Inside a robot's wrist the tool drive turns its last corner. A wheel on the tilt axis must drive a mitre gear on the tool axis, at 90° and 1:1. This part links the two.

Take the point where both axes cross as zero. The mitre gear has 15 straight teeth of module 3. The wheel's hub lies on the tilt axis from 26 to 74.5 mm and has an 18 mm bore with a keyway 6 mm wide and 2.8 mm deep. A plate closes its outer end: its spigot reaches in to 68 mm, and an M6 screw comes through it and needs a thread to pull on. Round the teeth there is a bore of 50 mm.

Torque is 25 N m, 60 N m at peak, reversing all day. There is oil. Any slip in this link shows at the tool. 1,500 a year.

A separate gear on a shaft would add one more joint that can slip, and there is little room for its hub. So I make teeth and shaft in one piece of 16MnCr5: turned, the keyseat and teeth milled, carburised, and the shank ground.

The 1:1 pair fixes 15 teeth of module 3. They run from a pitch radius of 15 mm to 22.5 mm, so 60 N m gives a mean tooth force of 60 / 0.01875 = 3.2 kN. The head is 48 mm across and clears the bore by 1 mm. Its back rests on the wheel's hub at 26 mm.

The shank is 18.02 mm, a press fit that takes up play. A 6 x 32 key backs it up: 60 / 0.009 = 6.7 kN on 26 x 2.5 mm is 103 MPa. The shank ends at 67.5 mm, half a millimetre short of the plate's spigot, so the M6 screw in its end clamps the stack and not the shaft.

The part in FreeCAD (millimetres):

```python
"""Cross shaft. The two axes cross at the origin and the shaft lies along -z, so 26 mm from the crossing is z = -26."""

import math
import FreeCAD as App
import Part
from FreeCAD import Vector

LEAD_IN = 0.5
HUB_FIT = 0.02  # interference in the hubs that carry the torque of the tool axis
PITCH = {3: 0.5, 4: 0.7, 5: 0.8, 6: 1, 8: 1.25, 10: 1.5, 12: 1.75}
FLANK_PLAY = 0.01  # on each flank of the hypoid and mitre pairs, as set by their shims
WHEEL_BEARING, WHEEL_BEARINGS_AT = (30, 47, 12), (-63, -60)
MITRE_MODULE, MITRE_TEETH, MITRE_RIM = 3, 15, 24
MITRE_FRONT, MITRE_BACK = 16.5, 26  # measured from the apex
KEY_WIDTH, KEY_LENGTH, KEY_DEPTH = 6, 32, 3.5  # DIN 6885 A, with the depth in the shaft
KEY_LEVEL = -50

WHEEL_END = WHEEL_BEARINGS_AT[0] - WHEEL_BEARING[2]
START = WHEEL_END + 7.5
CROSS_BORE = 18
MITRE_HEEL, MITRE_TOE = MITRE_MODULE * MITRE_TEETH, 30  # radius and distance from the apex add up to these on the back cone and the front cone
MITRE_FACE = 45 + math.degrees(math.atan(math.sqrt(2) / MITRE_TEETH))  # angle of the tip cone
MITRE_SLOPE = math.tan(math.radians(MITRE_FACE))
MITRE_HEAD = [
    (MITRE_HEEL - MITRE_BACK, -MITRE_BACK),
    (MITRE_RIM, MITRE_RIM - MITRE_HEEL),
    (MITRE_RIM, -MITRE_RIM / MITRE_SLOPE),
    (14 * MITRE_SLOPE, -14),
    (MITRE_TOE - 14, -14),
    (MITRE_TOE - MITRE_FRONT, -MITRE_FRONT),
]
MITRE_CONE = MITRE_HEEL / math.sqrt(2)
PITCH_RAY = Vector(1, 0, -1).normalize()  # runs from the apex along the middle of the first gap
OUTWARD = Vector(1, 0, 1).normalize()  # across the pitch ray, from the root of the gap to its mouth


def turned(profile):
    """Revolves (radius, level) points about the z axis."""
    points = [Vector(r, 0, z) for r, z in profile]
    face = Part.Face(Part.makePolygon(points + points[:1]))
    return face.revolve(Vector(0, 0, 0), Vector(0, 0, 1), 360)


def keyseat(floor):
    """The slot for the key, open towards +x."""
    half, reach = KEY_WIDTH / 2, (KEY_LENGTH - KEY_WIDTH) / 2
    low, high = KEY_LEVEL - reach, KEY_LEVEL + reach
    a, b = Vector(floor, half, low), Vector(floor, half, high)
    c, d = Vector(floor, -half, high), Vector(floor, -half, low)
    wire = Part.Wire([
        Part.LineSegment(a, b).toShape(),
        Part.Arc(b, Vector(floor, 0, high + half), c).toShape(),
        Part.LineSegment(c, d).toShape(),
        Part.Arc(d, Vector(floor, 0, low - half), a).toShape(),
    ])
    return Part.Face(wire).extrude(Vector(KEY_DEPTH + 1, 0, 0))


def mitre_flank(distance):
    """A spherical involute from the base cone to beyond the tip, across the pitch ray at this distance from the apex."""
    base = math.asin(math.sin(math.pi / 4) * math.cos(math.radians(20)))

    def roll(cone):
        return math.acos(math.cos(math.radians(cone)) / math.cos(base))

    def unwound(s):
        return s / math.sin(base) - math.atan(math.tan(s) / math.sin(base))

    points = []
    for k in range(7):
        s = roll(MITRE_FACE + 0.5) * k / 6
        cone = math.acos(math.cos(s) * math.cos(base))
        half = math.pi / (2 * MITRE_TEETH) + FLANK_PLAY / MITRE_HEEL + unwound(s) - unwound(roll(45))
        ray = Vector(math.sin(cone) * math.cos(half), math.sin(cone) * math.sin(half), -math.cos(cone))
        points.append(ray * (distance / ray.dot(PITCH_RAY)))
    return points


def mitre_gap(distance):
    """The outline of a tooth gap: two flanks and a fully rounded root."""
    right = mitre_flank(distance)
    left = [Vector(p.x, -p.y, p.z) for p in right]

    # the root arc is tangent to both flanks
    tangent = right[0] - right[1]
    middle = Vector(right[0].x, 0, right[0].z)
    centre = middle + OUTWARD * (right[0].y * tangent.y / tangent.dot(OUTWARD))
    bottom = centre - OUTWARD * (right[0] - centre).Length

    edges = [Part.Arc(left[0], bottom, right[0]).toShape()]
    edges += [Part.Arc(*right[k:k + 3]).toShape() for k in (0, 2, 4)]
    edges.append(Part.LineSegment(right[-1], left[-1]).toShape())
    edges += [Part.Arc(left[k], left[k - 1], left[k - 2]).toShape() for k in (6, 4, 2)]
    return Part.Wire(edges)


# turned shaft with its keyseat
radius = (CROSS_BORE + HUB_FIT) / 2
profile = [(0, START), (radius - LEAD_IN, START), (radius, START + LEAD_IN), (radius, -MITRE_BACK)]
profile += MITRE_HEAD + [(0, -MITRE_FRONT)]
part = turned(profile).cut(keyseat(radius - KEY_DEPTH))

# straight bevel teeth that run to the apex
gap = Part.makeLoft([mitre_gap(share * MITRE_CONE) for share in (0.6, 1.1)], True, True)
for k in range(MITRE_TEETH):
    part = part.cut(gap.rotated(Vector(0, 0, 0), Vector(0, 0, 1), 360 * k / MITRE_TEETH))

# M6 for the screw that clamps a shaft's gear and bearing
size, deep = 6, 14
part = part.cut(Part.makeCylinder(size / 2, deep, Vector(0, 0, START)))
part = part.cut(Part.makeCylinder((size - PITCH[size]) / 2, deep + 2 * PITCH[size], Vector(0, 0, START)))

result = part
Part.show(result)
```
